One door on each conveyor wing also carries two mains sockets for hand tools. Forty a year.

- Opening: 450 mm wide, 445 mm high.
- Pivots: shoulder screws, 8 mm, from above and below, 32 mm from the hinge-side post and 12 mm behind the door's face.
- It must swing at least 100° without touching the post.
- Sockets: two, 86 mm square, 106 mm apart, reaching through from a carrier plate behind. They are centred across the door, 65 mm above its mid-height. The carrier has M4 threads on 222 x 114 mm.
- Earth: a wire from the sockets' earth goes to an M6 x 12 weld stud behind the door's face, 140 mm from the door's middle toward the pivots and 60 mm below its mid-height.
- Pull: a bought insert for a 28 x 88 mm cut-out, 185 mm from the door's middle, away from the pivots.
- A magnet behind the top edge holds it shut.

The door is a shallow tray, 446 x 440 mm with 25 mm flanges all round. This leaves 2 mm at the sides and 2.5 mm above and below. It is laser cut from 1.5 mm DC01 and folded; being steel, it needs no keeper for the magnet.

The flanges stiffen the face against plugs being pushed in, and the top and bottom ones take the pivots in 8.5 mm holes. No hinge shows.

The swing is tight. The pivot is 30 mm from the door's edge, and a sharp front corner would sweep 32.3 mm against the 32 mm available. The fold's 3 mm outer radius brings it to 31.5 mm, so it clears.

One 198 x 92 mm window passes both sockets with 3 mm to spare around them. Four 4.5 mm holes hold the carrier plate. The earth stud is a piece of its own, not drawn here. It is welded on before the door is powder coated, and masked, so that the wire's lug meets bare metal.

CAD program (CadQuery, mm):

```python
"""Socket door, drawn lying face up: from the door's middle, x runs toward the pivots and y toward its top edge."""

import cadquery as cq

CLEAR = {3: 3.4, 4: 4.5, 5: 5.5, 6: 6.6, 8: 9, 10: 11, 12: 13.5}
FRAME_Z, DECK_Z = 115, 680
TUBE = 60
SKIN = 1.5
SILL_Z = FRAME_Z + TUBE
TRAY_DEEP, DOOR_GAP = 25, 2.5
PIVOT_IN = 30
PIVOT_BACK = 12
PIVOT_HOLE = 8.5
WING_POST = DECK_Z - TUBE - SILL_Z
WING_DOOR = (446, WING_POST - 2 * DOOR_GAP)
DOOR_PIVOT_X = WING_DOOR[0] / 2 - PIVOT_IN
DOOR_PULL_X = 185
DOOR_PULL_CUT = (28, 88)
SOCKET = 86
SOCKET_X = (-53, 53)
SOCKET_Z = 65
SOCKET_PLATE_SCREWS = (222, 114)


def rounded_block(over, along, deep, radius):
    """A block standing on the workplane, with its two long top edges rounded."""
    return (
        cq.Workplane("XY", origin=(0, 0, -TRAY_DEEP))
        .box(over, along, deep, centered=(True, True, False))
        .edges("|Y and >Z")
        .fillet(radius)
    )


def folded(over, along, deep):
    """Sheet with a flange down each side, bent with one thickness as its inside radius."""
    inside = rounded_block(over - 2 * SKIN, along, deep - SKIN, SKIN)
    return rounded_block(over, along, deep, 2 * SKIN).cut(inside)


def pan(width, height, deep):
    """A sheet with four flanges: its face lies on z = 0 and the flanges point down."""
    sides = folded(width, height - 4 * SKIN, deep)
    ends = folded(height, width - 4 * SKIN, deep).rotate((0, 0, 0), (0, 0, 1), 90)
    return sides.union(ends)


pull = cq.Workplane("XY").center(-DOOR_PULL_X, 0).rect(*DOOR_PULL_CUT).extrude(-SKIN)

pivots = (
    cq.Workplane("XZ")
    .center(DOOR_PIVOT_X, -PIVOT_BACK)
    .circle(PIVOT_HOLE / 2)
    .extrude(WING_DOOR[1] / 2, both=True)
)

sockets = (
    cq.Workplane("XY")
    .center(0, SOCKET_Z)
    .rect(2 * SOCKET_X[1] + SOCKET + 6, SOCKET + 6)
    .extrude(-SKIN)
    .edges("|Z")
    .fillet(2)
)

screws = (
    cq.Workplane("XY")
    .center(0, SOCKET_Z)
    .rarray(*SOCKET_PLATE_SCREWS, 2, 2)
    .circle(CLEAR[4] / 2)
    .extrude(-SKIN)
)

result = pan(*WING_DOOR, TRAY_DEEP).cut(pull).cut(pivots).cut(sockets).cut(screws)
```
